A rolling clothes rail stands on two of these, one under each upright. Datum: the castors' mounting plane, z = 0, at the foot's centre; y runs along the foot.

- Castors: stems 8 mm thick, entering 22 mm at y = ±195, with 12.5 mm flanges bearing at z = 0. A sprung ring of 0.8 mm wire, 8.7 mm across when free, sits 15 mm up each stem and must click in.
- Upright: vertical steel tube, 25.12 mm over its paint, ending at z = 9.5.
- Two horizontal bars: steel tubes, 15.12 mm over their paint, at y = ±96, z = 30. They enter from +x only and end 13.5 mm past the centreline.
- Load: 105 N down the upright and about 10 N from each bar, for years, with sway and twist.
- The buyer assembles it with a soft mallet only; the tubes must stay in when the rack is lifted.
- One shape for left and right; 200,000 a year.

The foot is a beam on two castors 390 mm apart, loaded mostly in the middle. It also has to survive a mallet. I mould it in PP, open below, 430 mm long, 34 mm wide and 48 mm high, with 3.5 mm walls. An open channel twists easily, so a zigzag rib runs from near the centre to each castor.

The height gives the upright a socket 38.5 mm deep. Its close bore takes the sway, and three low lands at the floor, 24.9 mm across, grip the tube. The bars get the same kind of socket, 30 mm deep and blind, so the outer face hides their ends. Pockets above them keep the walls even.

Each castor bore is 8.2 mm. A cone closes the wire ring as the stem enters, and a groove 0.2 mm deep lets it spread again. That is shallow enough to strip off the core. The foot is symmetrical end to end, so it serves both sides when turned round. PP creeps under a lasting load, so sag is its weak point.

The model, in CadQuery:

```python
"""Foot. Along y, its castor bosses on z = 0; the bars come in from +x."""

from math import atan2, cos, degrees, hypot, radians, sin, sqrt, tan
import cadquery as cq

RUN = 0.2
DRAFT, CORE_DRAFT = 1, 0.6
LEAD_IN, CORNER_R, EDGE_R = 0.6, 0.5, 1.5
TIGHT, COAT = 0.1, 0.12  # of a foot's lands on the bare tube; what the powder adds to it
FLOOR_PLAY, MOUTH_PLAY, BORE_L = 0.05, 0.12, 36  # of the bore on the finished tube; a deeper socket opens out beyond it
FOOT_LANDS = (3, 13, 20)
OUTER_D = 25
BAR_D = 15
FOOT_L, FOOT_W, FOOT_H, NOSE_R = 430, 34, 48, 60
ARCH_L, ARCH_H, ARCH_RAMP = 290, 6, 25
BAR_Y, BAR_Z = 96, 30
CASTOR_Y = 195
FOOT_WALL, BOSS_WALL, RIB_TIP = 3.5, 2, 1
BRACE_Y, BAY, BAYS = 20, 19, 9  # a zigzag rib from here to each castor keeps the foot from twisting
STEM_BOSS_D, CATCH = 13, 0.2  # the grip ring clicks into a groove this deep
STEM_D = 8
STEM_UP = 22
GRIP_RING_Z = 15
WIRE_D = 0.8
SOCKET_Z, BAR_END = ARCH_H + FOOT_WALL, FOOT_W / 2 - FOOT_WALL


def lean(length, angle=DRAFT):
    return length * tan(radians(angle))


def turned(*points, arc=360):
    """A profile of (radius, z) points revolved about z."""
    return cq.Workplane("XZ").polyline(points).close().revolve(arc, (0, 0, 0), (0, 1, 0))


def socket(tube_d, depth, lands, tight, wider):
    """The room for a tube's end, from z = 0 down. In a foot its close bore takes the bending, up to BORE_L from the floor.
    Low lands from the floor up grip the tube; the wall gives between them, which keeps the push light and the plastic's strain low."""
    count, land_l, land_arc = lands
    grip, floor, mouth = (tube_d - tight) / 2, (tube_d + wider + FLOOR_PLAY) / 2, (tube_d + wider + MOUTH_PLAY) / 2
    land = turned((grip, -depth), (grip + LEAD_IN, -depth), (grip + LEAD_IN, land_l + 10 * LEAD_IN - depth),
                  (grip, land_l - depth), arc=land_arc)
    room = turned((0, -depth), (floor, -depth), (mouth, min(BORE_L - depth, -3 * LEAD_IN)), (mouth + LEAD_IN, 0), (0, 0))
    for k in range(count):
        room = room.cut(land.rotate((0, 0, 0), (0, 0, 1), (180 + 360 * k) / count - land_arc / 2))
    return room


def foot_beam(inset):
    """The foot's drafted beam with its round noses, smaller all round by inset."""
    straight = FOOT_L - 2 * sqrt(FOOT_H * (2 * NOSE_R - FOOT_H))
    nose_d = 2 * (NOSE_R - inset)
    noses = (
        cq.Workplane("YZ", origin=(0, 0, FOOT_H - NOSE_R))
        .slot2D(straight + nose_d, nose_d)
        .extrude(FOOT_W, both=True)
    )
    return (
        cq.Workplane("XY")
        .rect(FOOT_W - 2 * inset, 2 * FOOT_L)
        .extrude(NOSE_R, taper=DRAFT)
        .intersect(noses)
        .edges()
        .filter(lambda e: e.Center().z > 1 and abs(e.Center().x) > 1)
        .fillet(2 * CORNER_R if inset else EDGE_R)
    )


def foot_arch(width):
    """The room under the foot between its downturned ends."""
    half, top = ARCH_L / 2, ARCH_L / 2 - ARCH_RAMP
    return (
        cq.Workplane("YZ")
        .polyline([(-half, 0), (half, 0), (top, ARCH_H), (-top, ARCH_H)])
        .close()
        .extrude(width / 2, both=True)
    )


def bar_socket(y):
    """The room for a bottom bar's end, from the foot's inner face to its outer wall."""
    face = FOOT_W / 2 - lean(BAR_Z - BAR_D)
    plane = cq.Plane((face, y, BAR_Z), (0, 0, 1), (1, 0, 0))
    room = socket(BAR_D, face + BAR_END, FOOT_LANDS, TIGHT, COAT)
    return cq.Workplane(obj=room.val().moved(cq.Location(plane)))


def bar_relief(y):
    """The pocket, open to the foot's outer face, that keeps the wall above a bar's socket even"""
    sleeve, top = BAR_D / 2 + BOSS_WALL, FOOT_H - FOOT_WALL
    cone = cq.Solid.makeCone(sleeve, sleeve + lean(FOOT_W), FOOT_W,
                             cq.Vector(-FOOT_W / 2, y, BAR_Z), cq.Vector(1, 0, 0))
    return (
        cq.Workplane("YZ", origin=(-FOOT_W / 2, y, (BAR_Z + top) / 2))
        .rect(BAR_D, top - BAR_Z)
        .extrude(FOOT_W - FOOT_WALL, taper=DRAFT)
        .cut(cq.Workplane(obj=cone))
    )


def stem_bore():
    """A castor's socket, from z = 0 up: a cone closes the grip ring, which spreads again in the groove"""
    r, ledge, top = (STEM_D + RUN) / 2, GRIP_RING_Z - WIRE_D / 2, STEM_UP + 1
    return turned((0, 0), (r + LEAD_IN, 0), (r, 4 * LEAD_IN), (r, ledge - CATCH), (r + CATCH, ledge), (r + CATCH, ledge + 2 * WIRE_D),
                  (r, ledge + 3 * WIRE_D), (r, top), (r - CATCH, top), (r - 2 * CATCH, FOOT_H), (0, FOOT_H))


def octagon(flat_r, z):
    """An octagon at height z, with flats square to x and y."""
    r, angles = flat_r / cos(radians(22.5)), [radians(22.5 + 45 * k) for k in range(8)]
    return cq.Wire.makePolygon([cq.Vector(r * cos(a), r * sin(a), z) for a in angles], close=True)


inside, knee = foot_beam(FOOT_WALL), BRACE_Y + (BAYS - 0.5) * BAY
sleeve, rise = BAR_D / 2 + BOSS_WALL, FOOT_H - BAR_Z

# round a bar's socket, from wall to wall
boss = (
    cq.Workplane("YZ")
    .moveTo(-sleeve, 0)
    .threePointArc((0, -sleeve), (sleeve, 0))
    .lineTo(sleeve + lean(rise), rise)
    .lineTo(-sleeve - lean(rise), rise)
    .close()
    .extrude(FOOT_W / 2, both=True)
)

# the hollow underside, between ribs and bosses
hub_r = OUTER_D / 2 + BOSS_WALL
hub = cq.Solid.makeLoft([octagon(hub_r, 0), octagon(hub_r + lean(FOOT_H, CORE_DRAFT), FOOT_H)], True)
pockets = inside.cut(cq.Workplane(obj=hub))
for side in (-1, 1):
    cross_rib = (
        cq.Workplane("XY", origin=(0, side * CASTOR_Y, 0))
        .rect(FOOT_W, RIB_TIP)
        .extrude(FOOT_H, taper=-CORE_DRAFT)
    )
    end_rib = (
        cq.Workplane("XY", origin=(0, side * (FOOT_L / 2 + knee) / 2, 0))
        .rect(RIB_TIP, FOOT_L / 2 - knee)
        .extrude(FOOT_H, taper=-CORE_DRAFT)
    )
    pockets = pockets.cut(cross_rib).cut(end_rib)
    for k in range(BAYS):
        way = side * (-1) ** k
        brace = (
            cq.Workplane("XY", origin=(0, side * (BRACE_Y + (k + 0.5) * BAY), 0))
            .transformed(rotate=(0, 0, way * degrees(atan2(BAY, 2 * BAR_END))))
            .rect(hypot(FOOT_W, BAY), RIB_TIP)
            .extrude(FOOT_H, taper=-CORE_DRAFT)
        )
        pockets = pockets.cut(brace)
    stem_boss = cq.Solid.makeCone(STEM_BOSS_D / 2, STEM_BOSS_D / 2 + lean(FOOT_H, CORE_DRAFT), FOOT_H,
                                  cq.Vector(0, side * CASTOR_Y, 0), cq.Vector(0, 0, 1))
    pockets = pockets.cut(boss.translate((0, side * BAR_Y, BAR_Z))).cut(cq.Workplane(obj=stem_boss))

foot = (
    foot_beam(0)
    .cut(pockets)
    .cut(foot_arch(2 * FOOT_W))
    .cut(socket(OUTER_D, FOOT_H - SOCKET_Z, FOOT_LANDS, TIGHT, COAT).translate((0, 0, FOOT_H)))
)
for side in (-1, 1):
    foot = (
        foot.cut(bar_socket(side * BAR_Y))
        .cut(bar_relief(side * BAR_Y))
        .cut(stem_bore().translate((0, side * CASTOR_Y, 0)).intersect(inside))
    )

result = foot
```
